The tilting camera of a small drone sits in a two-part housing, split on a plane through the tilt axis. This is the rear half. Measure from the tilt axis and the housing's middle. Left and right are as seen from the front, facing the lens.

- The front half's rim is 20.4 mm wide and 16 mm high, with rounded corners and a wall of 1.1 mm. It has a boss for a 1.4 x 4 mm screw, 5.25 mm left of the middle.
- Both halves grip a 4.2 mm trunnion on the right, from 7.8 mm out, with a flat 1.4 mm behind its centre. A plain 4.2 mm pin enters on the left, from 8 mm out, and must turn freely.
- The camera swings from level to straight down between plates 21 mm apart. A fixed wall stands 9 mm behind the axis.
- The camera's flat lead is 5 mm wide, with an 8 mm wide end already fitted. It must leave rearward and bend freely through the whole swing. It goes through the fixed wall by a notch, about 2 mm above the axis.
- 60,000 a year are needed.

Clearance to the wall behind shapes this half. As the camera looks down, its lower rear corner swings past that wall, so the corner is rounded at about 8.3 mm, nearly concentric with the axis. That leaves about 0.9 mm. The upper corner swings up and away, so a 3.5 mm radius is enough there and more room stays inside.

It is an injection-moulded ABS cup with 1.1 mm walls. Half hubs at the sides close round the trunnions: the right one has the flat and grips by 0.03 mm, the left one is a plain bore with 0.1 mm of play. Two small lips enter the front half's rim and line the halves up in height. One screw, sunk in a well from behind, closes them and keeps them in line sideways, to 0.15 mm either way.

The lead leaves by a slot 5.2 mm wide at its narrowest, which starts 4 mm above the axis and runs out through the underside. That is long enough to pass the 8 mm end lengthwise, so the lead needs no soldering after assembly.

CAD program (CadQuery, mm):

```python
"""Camera back."""

import math
import cadquery as cq

CORE_DRAFT = math.tan(math.radians(0.6))  # bosses, ribs and bores
SHUT_OFF = math.tan(math.radians(3.2))  # edges along which the mould's halves shut on each other
SMALL_CLEAR = 1.7
SMALL_HEAD_ROOM = 3.1
CAMERA_HALF = 10.2
CAMERA_R = 8
CAMERA_SCREW_X = -5.25
FLEX_W = 5
TRUNNION_D = 4.2
TRUNNION_FLAT = 1.4
TILT_PLAY = 0.1
GEAR_GRIP = 0.03


def outline(workplane, corners, inset=0.0):
    """A closed wire through convex corners (a, b, radius), listed anticlockwise, moved inward by inset."""
    points = [cq.Vector(a, b) for a, b, _ in corners]
    for k, (_, _, radius) in enumerate(corners):
        into = (points[k] - points[k - 1]).normalized()
        out = (points[(k + 1) % len(points)] - points[k]).normalized()
        corner = points[k] + (cq.Vector(-into.y, into.x) + cq.Vector(-out.y, out.x)) * (inset / (1 + into.dot(out)))
        half_turn = into.getAngle(out) / 2
        radius = radius - inset if radius else 0
        reach = radius * math.tan(half_turn)
        start, end = corner - into * reach, corner + out * reach
        workplane = workplane.lineTo(start.x, start.y) if k else workplane.moveTo(start.x, start.y)
        if radius:
            middle = corner + (out - into).normalized() * (radius / math.cos(half_turn) - radius)
            workplane = workplane.threePointArc((middle.x, middle.y), (end.x, end.y))
    return workplane.close()


def both_sides(half):
    """Corners on the +x side, in rising order, with their mirror images."""
    return [*half, *((-a, b, r) for a, b, r in reversed(half) if a)]


def oblong(a0, a1, b0, b1, radius=0):
    (a0, a1), (b0, b1) = sorted((a0, a1)), sorted((b0, b1))
    return [(a1, b0, radius), (a1, b1, radius), (a0, b1, radius), (a0, b0, radius)]


def stack(corners, *levels):
    """A solid along y through one outline at levels (height, inset)."""
    wires = [outline(cq.Workplane("XZ", origin=(0, height, 0)), corners, inset).val() for height, inset in levels]
    return cq.Workplane(obj=cq.Solid.makeLoft(wires, True))


def rib(corners, root, tip, draft=CORE_DRAFT):
    """The outline at its tip, growing by the draft toward its root."""
    return stack(corners, (root, -draft * abs(tip - root)), (tip, 0))


def boss(x, d, root, tip):
    """A boss or a core pin along y, d across at its tip."""
    height = root - tip
    cone = cq.Solid.makeCone(d / 2, d / 2 + CORE_DRAFT * height, height, cq.Vector(x, tip, 0), cq.Vector(0, 1, 0))
    return cq.Workplane(obj=cone)


def camera_section():
    side, top = CAMERA_HALF, CAMERA_R
    right = [(side - 0.45, -top + 0.5, 2.8), (side + 0.05, 0, 30), (side - 0.45, top - 0.5, 2.8)]
    return both_sides([(0, -top - 0.05, 50), *right, (0, top + 0.05, 50)])


def camera_back_body(wall):
    """Less round at the top than below, where it swings past the fixed wall."""
    side = [(-9, -CAMERA_R - 0.1, 0), (CAMERA_R, -CAMERA_R - 0.1, CAMERA_R + 0.3), (CAMERA_R, CAMERA_R + 0.1, 3.5), (-9, CAMERA_R + 0.3, 0)]
    profile = outline(cq.Workplane("YZ", origin=(-15, 0, 0)), side, wall).extrude(30)
    return stack(camera_section(), (0, wall), (CAMERA_R, wall + 0.12)).intersect(profile)


def flatted(d, flat, start, end):
    """A shaft along x, with a flat toward +y."""
    beyond = cq.Workplane("XY", origin=(0, flat, 0)).box(40, 5 - flat, 10, centered=(True, False, True))
    return cq.Workplane("YZ", origin=(start, 0, 0)).circle(d / 2).extrude(end - start).cut(beyond)


def trunnion_holes():
    """Keyed and tight for the trunnion on the right, and a plain bore for the pin on the left."""
    keyed = flatted(TRUNNION_D - GEAR_GRIP, TRUNNION_FLAT - GEAR_GRIP / 2, 7.6, 12)
    plain = cq.Workplane("YZ", origin=(-12, 0, 0)).circle((TRUNNION_D + TILT_PLAY) / 2).extrude(12 - 7.7)
    return [keyed, plain]


def flex_slot():
    """The camera's flat lead leaves by its back, and only bends as the camera tilts; its contact end goes through lengthwise."""
    return rib(oblong(-FLEX_W / 2 - 0.1, FLEX_W / 2 + 0.1, -CAMERA_R - 2, 3.7, 0.8), CAMERA_R + 1, 1.7, SHUT_OFF)


def trunnion_hubs(floor):
    """Half hubs round the trunnions, from the floor of one half of the housing to its rim."""
    hub = rib(oblong(7.7, CAMERA_HALF - 0.6, -3.2, 3.2), floor, 0)
    return [hub, hub.mirror("YZ")]


def camera_screw_well():
    return boss(CAMERA_SCREW_X, SMALL_HEAD_ROOM, CAMERA_R + 1, 1)


def make_camera_back():
    lips = (
        cq.Workplane("XZ")
        .pushPoints([(0, side * (CAMERA_R - 1.775)) for side in (1, -1)])
        .rect(4, 1.05)
        .extrude(1.2)
    )
    webs = [rib(oblong(-2, 2, side * (CAMERA_R - 2.3), side * CAMERA_R), CAMERA_R, 0) for side in (1, -1)]
    screw_boss = boss(CAMERA_SCREW_X, SMALL_HEAD_ROOM + 2, CAMERA_R, 0)
    screw_hole = cq.Workplane("XZ", origin=(CAMERA_SCREW_X, -1, 0)).circle(SMALL_CLEAR / 2).extrude(-3)

    back = camera_back_body(0).cut(camera_back_body(1.1))
    within = camera_back_body(0.5)
    for inner in (*trunnion_hubs(CAMERA_R), *webs, screw_boss):
        back = back.union(inner.intersect(within))
    back = back.union(lips)
    for hole in (*trunnion_holes(), camera_screw_well(), flex_slot(), screw_hole):
        back = back.cut(hole)
    return back


result = make_camera_back()
```
